- Carries one driven front wheel of a toy car and takes its torque from a sleeve at the car's middle.
- Distances from the middle plane: sleeve up to 14.9 mm; plain 6 mm hole in an ABS beam from 15.1 to 24.9 mm; two gripping bushes up to 39.8 mm; wheel hub from 39.9 mm, keyed up to 49.9 mm, then a round 6 mm hole up to 58.7 mm.
- The opposite half axle ends at 4.8 mm in the same sleeve.
- Keyed bores: four slots 2.8 mm wide, 5.9 mm across, with two pads 5.74 mm apart.
- In other models it spans five holes of 10 mm pitch.
- Torque 0.07 N m at stall; 185 rpm, dry.
- Wheel load 16 N at 50.5 mm.
- Pushed in by hand; 30,000 a year.

Five holes are 50 mm. I make the axle 49.6 mm, so two in line never touch. It lies from 5.2 to 54.8 mm, past the keyed part of the hub and sunk below its face.

The bores settle the section: 5.8 mm across, four lobes of 2.7 mm. That leaves 0.1 mm of play in the slots and 0.06 mm of squeeze at the pads. Chamfers of 0.4 mm at both ends help small hands.

POM slides dry on ABS and hardly swells, so the grip stays. It is injection moulded in a two-plate mould, which the open flutes allow without slides.

The wheel's lever to the beam is 50.5 - 24.9 = 25.6 mm, so 16 N gives 410 N mm. With a section modulus of 15 mm³ that is 27 MPa. In torsion, the 3.8 mm core circle alone would see 6 MPa. POM bears both.

CAD program (CadQuery, mm):

```python
"""Axle 5, from z = 0 downward: z = 0 is its outer end, 54.8 mm from the car's middle plane."""

import cadquery as cq

PITCH = 10
LOBE = 2.7  # width of the four lobes of pins and axles
AXLE, AXLE_SHORT, AXLE_CHAMFER = 5.8, 0.4, 0.4  # diameter; how much shorter than its holes; lead-in


def fluted(d, lobe):
    """The section of pins, axles and keyed holes."""
    return (
        cq.Sketch()
        .rect(2 * d, lobe)
        .rect(lobe, 2 * d)
        .circle(d / 2, mode="i")
        .clean()
    )


long = 5 * PITCH - AXLE_SHORT

r, c = AXLE / 2, AXLE_CHAMFER
rod = (
    cq.Workplane("XZ")
    .polyline([(0, 0), (0, -long), (r - c, -long), (r, c - long), (r, -c), (r - c, 0)])
    .close()
    .revolve(360, (0, 0), (0, 1))
    .intersect(cq.Workplane("XY").placeSketch(fluted(PITCH, LOBE)).extrude(-long))
)

result = rod
```
